- An encoder runs on its own bearings on a motor shaft. This part ties its body to the motor: the body may follow the shaft, but not turn.
- Datum: the motor's four screw seats and the shaft axis, z backwards.
- Motor seats at z 0: M3, at (±33.5, ±6.5).
- Encoder seats, facing them at z 0.3: M3, at (±6.5, ±16.5).
- In front of the encoder seats, the motor's end face lies at z -5, which leaves room for screw heads.
- The encoder's nose is 42 mm across and 9 mm long; behind it the body is 58 mm across.
- Shaft: 20 mm. Surrounding bore: 78.5 mm.
- Shaft offset of 0.05 mm may load the encoder with 10 N at most.
- The body must be adjustable by 3° each way at assembly.
- Up to 100 °C, vibration. 8,000 a year.

Soft sideways and stiff in twist calls for thin leaves loaded edgewise. I blank the part from 0.3 mm stainless spring steel 301 and form its legs.

- **Leaves:** one outer pair, 24 mm wide, bends along x; one inner pair, 20 mm wide, bends along y. Together they allow any offset, while all four resist twist in their own planes.
- **Frame:** 52 × 64 mm, about 7 mm above the feet, joins the pairs. Its 44 × 49 mm window clears the 42 mm nose, and it stays 2 mm below the wider body.
- **Feet:** the outer ones go to the motor, the inner ones to the encoder. Their corners are rounded to fit the bore.
- **Adjustment:** each outer foot has one curved slot for both screws, long enough for 3° each way.

I estimate 80 to 95 N/mm across the shaft, so 0.05 mm gives under 5 N; to be tested.

CAD program (CadQuery, mm):

```python
"""Encoder flexure. A frame on two crossed pairs of upright leaves: one pair bends along x and the other along y, and all four carry the torque edgewise."""

import math
import cadquery as cq

CLEARANCE = {3: 3.4, 5: 5.5, 10: 11}
FLEXURE_T = 0.3
FLEXURE_BEND_R = 1.2
FLEXURE_H = 7
FLEXURE_TRIM = 3
FLEXURE_FRAME, FLEXURE_WINDOW, FLEXURE_TOE_R = (52, 64, 8), (44, 49, 9), 3  # length, width, corner; it gives 80 to 95 N a millimetre across the shaft and 5 along it
OUTER_LEG = dict(at=27.9, width=24, toe=37.5)  # to the motor: the leg's middle and the foot's end, from the axis
INNER_LEG = dict(at=22.4, width=20, toe=13)  # to the encoder's body
FLEXURE_OUT_R, FLEXURE_IN_R, FLEXURE_SCREW_PITCH = 33.5, 16.5, 13


def polar(radius, angle):
    return (radius * math.cos(math.radians(angle)), radius * math.sin(math.radians(angle)))


def turned(point, angle):
    c, s = polar(1, angle)
    return (point[0] * c - point[1] * s, point[0] * s + point[1] * c)


OUTER_FEET = [turned((FLEXURE_OUT_R, s * FLEXURE_SCREW_PITCH / 2), a) for a in (0, 180) for s in (1, -1)]
INNER_FEET = [turned((FLEXURE_IN_R, s * FLEXURE_SCREW_PITCH / 2), a) for a in (90, 270) for s in (1, -1)]


def rounded_plate(length, width, corner):
    return (
        cq.Workplane("XY", origin=(0, 0, FLEXURE_H))
        .rect(length, width)
        .extrude(FLEXURE_T)
        .edges("|Z")
        .fillet(corner)
    )


def flexure_frame():
    return rounded_plate(*FLEXURE_FRAME).cut(rounded_plate(*FLEXURE_WINDOW))


def flexure_slot():
    """For the two screws of the foot at +x."""
    radius, half = math.hypot(*OUTER_FEET[0]), math.degrees(math.atan2(*OUTER_FEET[0][::-1])) + FLEXURE_TRIM
    inner, outer = radius - CLEARANCE[3] / 2, radius + CLEARANCE[3] / 2
    return (
        cq.Workplane("XY")
        .moveTo(*polar(inner, -half))
        .threePointArc((inner, 0), polar(inner, half))
        .tangentArcPoint(polar(outer, half), relative=False)
        .threePointArc((outer, 0), polar(outer, -half))
        .tangentArcPoint(polar(inner, -half), relative=False)
        .close()
        .extrude(FLEXURE_T)
    )


def flexure_leaf(edge, leg):
    """From the frame's edge, down the leg and out to the toe, along x."""
    side = math.copysign(1, leg["toe"] - leg["at"])
    near, far = leg["at"] - side * FLEXURE_T / 2, leg["at"] + side * FLEXURE_T / 2
    r_in, r_out = FLEXURE_BEND_R, FLEXURE_BEND_R + FLEXURE_T
    return (
        cq.Workplane("XZ")
        .moveTo(edge, FLEXURE_H + FLEXURE_T)
        .lineTo(far - side * r_out, FLEXURE_H + FLEXURE_T)
        .tangentArcPoint((side * r_out, -r_out))
        .lineTo(far, FLEXURE_T + r_in)
        .tangentArcPoint((side * r_in, -r_in))
        .lineTo(leg["toe"], FLEXURE_T)
        .lineTo(leg["toe"], 0)
        .lineTo(near + side * r_out, 0)
        .tangentArcPoint((-side * r_out, r_out))
        .lineTo(near, FLEXURE_H - r_in)
        .tangentArcPoint((-side * r_in, r_in))
        .lineTo(edge, FLEXURE_H)
        .close()
        .extrude(leg["width"] / 2, both=True)
        .edges("|Z")
        .edges("<Z")
        .fillet(FLEXURE_TOE_R)
    )


FLEXURE_LEGS = ((0, FLEXURE_FRAME[0] / 2, OUTER_LEG), (90, FLEXURE_WINDOW[1] / 2, INNER_LEG))  # direction, the frame's edge, sizes

flexure = flexure_frame()
for angle, edge, leg in FLEXURE_LEGS:
    leaf = flexure_leaf(edge, leg)
    for turn in (angle, angle + 180):
        flexure = flexure.union(leaf.rotate((0, 0, 0), (0, 0, 1), turn))

slot = flexure_slot()
holes = cq.Workplane("XY").pushPoints(INNER_FEET).circle(CLEARANCE[3] / 2).extrude(FLEXURE_T)
flexure = flexure.cut(slot).cut(slot.rotate((0, 0, 0), (0, 0, 1), 180)).cut(holes)

result = flexure
```
